A motor drives the lead screw of a small slide table through a toothed belt, one to one. This is the pulley on the screw. Datum: the front end of the flat on the screw's shaft.

- Shaft: 4 mm, ending 10.5 behind the datum. The flat is 4.5 long and lies 1.6 from the axis.
- Belt: 2GT profile, 2 mm pitch, 4 wide, running from 5.6 to 9.6 behind the datum.
- The motor's pulley has 18 teeth and a flange on each side of the belt.
- The belt is closed. It must go on and come off over the shaft's free end, with both pulleys in place.
- Torque 0.032 N m, reversing, at 3,000 rpm.
- Yearly quantity 3,000.

One to one means 18 teeth, so the outside diameter is 10.96 with grooves 0.75 deep. The belt's pull is 0.032 N m / 5.73 mm = 5.6 N, light enough for aluminium. The blank is turned from 6061 bar, the grooves are milled, and the piece is anodised against wear. The grooves run the pulley's whole length, as no milling cutter can end them square against a hub. From full depth at 5.1 behind the datum, a form cutter of 20 mm diameter needs 3.8 mm to run out. That would leave only 1.3 mm of the hub whole, so the cutter goes straight through.

There are no flanges. The other pulley's keep the belt in line, and here it has to slide off the end. The teeth reach half a millimetre past the belt at that end, and in front of it they go on through the hub.

In front of the belt is the hub, 4.5 of it over the shaft's flat. An M2.5 set screw enters it through a groove, whose floor lies 4.73 from the axis, and has 2.7 mm of thread from there to the bore. The screw, 3 long, bears on the flat 1.6 from the axis and ends 4.6 out, 0.13 below the groove's floor. Further out its hole just breaks into the grooves on either side, which costs no thread in use. The whole pulley is 10.1 long and stops just short of the shaft's end.

The part in FreeCAD (millimetres):

```python
"""Screw pulley."""

from math import acos, atan2, cos, pi, sin, sqrt

import FreeCAD as App
import Part
from FreeCAD import Vector

SHAFT_D = 4
BELT_PITCH = 2
PULLEY_TEETH = 18
PULLEY_D = PULLEY_TEETH * BELT_PITCH / pi - 0.5
TOOTH_DEPTH, TOOTH_ROOT_R, TOOTH_FLANK_R, TOOTH_FLANK_SHIFT, TOOTH_TIP_R = 0.75, 0.585, 1.03, 0.4, 0.15  # 2GT groove, 0.03 clear of the belt
HUB_L = 4.5
HUB_FLANGE_T = 0.8
FACE_W = 4.6
TEETH_FROM = HUB_L + HUB_FLANGE_T
TEETH_TO = TEETH_FROM + FACE_W
OPEN_FACE_W = 5  # the screw's pulley has no flanges, so that the belt slides off its end
OPEN_PULLEY_L = (TEETH_FROM + TEETH_TO + OPEN_FACE_W) / 2


def half_section(outline):
    """The (radius, z) outline of a turned piece, as a face to revolve about z."""
    points = [Vector(r, 0, z) for r, z in outline]
    return Part.Face(Part.makePolygon(points + points[:1]))


def groove_flank():
    """Half of the 2GT groove that lies on +x: the ends of its root, flank and tip arcs, and their centres."""
    root = Vector(PULLEY_D / 2 - TOOTH_DEPTH + TOOTH_ROOT_R, 0, 0)
    flank = root + Vector(sqrt((TOOTH_FLANK_R - TOOTH_ROOT_R) ** 2 - TOOTH_FLANK_SHIFT**2), -TOOTH_FLANK_SHIFT, 0)
    out, span = PULLEY_D / 2 - TOOTH_TIP_R, TOOTH_FLANK_R + TOOTH_TIP_R
    a = atan2(flank.y, flank.x) + acos((out**2 + flank.Length**2 - span**2) / (2 * out * flank.Length))
    outward = Vector(cos(a), sin(a), 0)
    tip = outward * out
    return [root - Vector(TOOTH_ROOT_R, 0, 0), root + (root - flank).normalize() * TOOTH_ROOT_R,
            flank + (tip - flank).normalize() * TOOTH_FLANK_R, tip + outward * TOOTH_TIP_R], (root, flank, tip)


def arc(start, end, centre):
    """The shorter arc from start to end about centre."""
    middle = centre + (start + end - centre * 2).normalize() * (start - centre).Length
    return Part.Arc(start, middle, end).toShape()


def pulley_groove():
    (floor, low, high, crest), (root, flank, tip) = groove_flank()
    low_2, high_2, crest_2 = [Vector(p.x, -p.y, 0) for p in (low, high, crest)]
    flank_2, tip_2 = [Vector(p.x, -p.y, 0) for p in (flank, tip)]
    outside = Part.makePolygon([crest, Vector(crest.x + 0.5, crest.y, 0),
                                Vector(crest.x + 0.5, -crest.y, 0), crest_2])
    return Part.Face(Part.Wire([
        Part.Arc(low_2, floor, low).toShape(),
        arc(low, high, flank),
        arc(high, crest, tip),
        *outside.Edges,
        arc(crest_2, high_2, tip_2),
        arc(high_2, low_2, flank_2),
    ]))


def toothed_pulley(hub_d, outline, teeth_from, face_w):
    """A 2GT pulley: the hub with its set screw's thread, then outline as (radius, z) back to the bore."""
    bore, hub = SHAFT_D / 2, hub_d / 2
    section = half_section([(bore, 0.3), (bore + 0.3, 0), (hub - 0.3, 0), (hub, 0.3), *outline])
    pulley = section.revolve(Vector(0, 0, 0), Vector(0, 0, 1), 360)
    groove = pulley_groove().extrude(Vector(0, 0, face_w)).translated(Vector(0, 0, teeth_from))
    pulley = pulley.cut([groove.rotated(Vector(0, 0, 0), Vector(0, 0, 1), 360 * i / PULLEY_TEETH)
                         for i in range(PULLEY_TEETH)])
    pulley = pulley.cut(Part.makeCylinder(2.5 / 2, hub, Vector(0, 0, HUB_L / 2), Vector(1, 0, 0)))
    return pulley.removeSplitter()


r, end = PULLEY_D / 2, OPEN_PULLEY_L

# the grooves run the whole length, as a milling cutter can't end them square against the hub
result = toothed_pulley(PULLEY_D, [(r, end - 0.3), (r - 0.3, end), (SHAFT_D / 2, end)], 0, end)
Part.show(result)
```
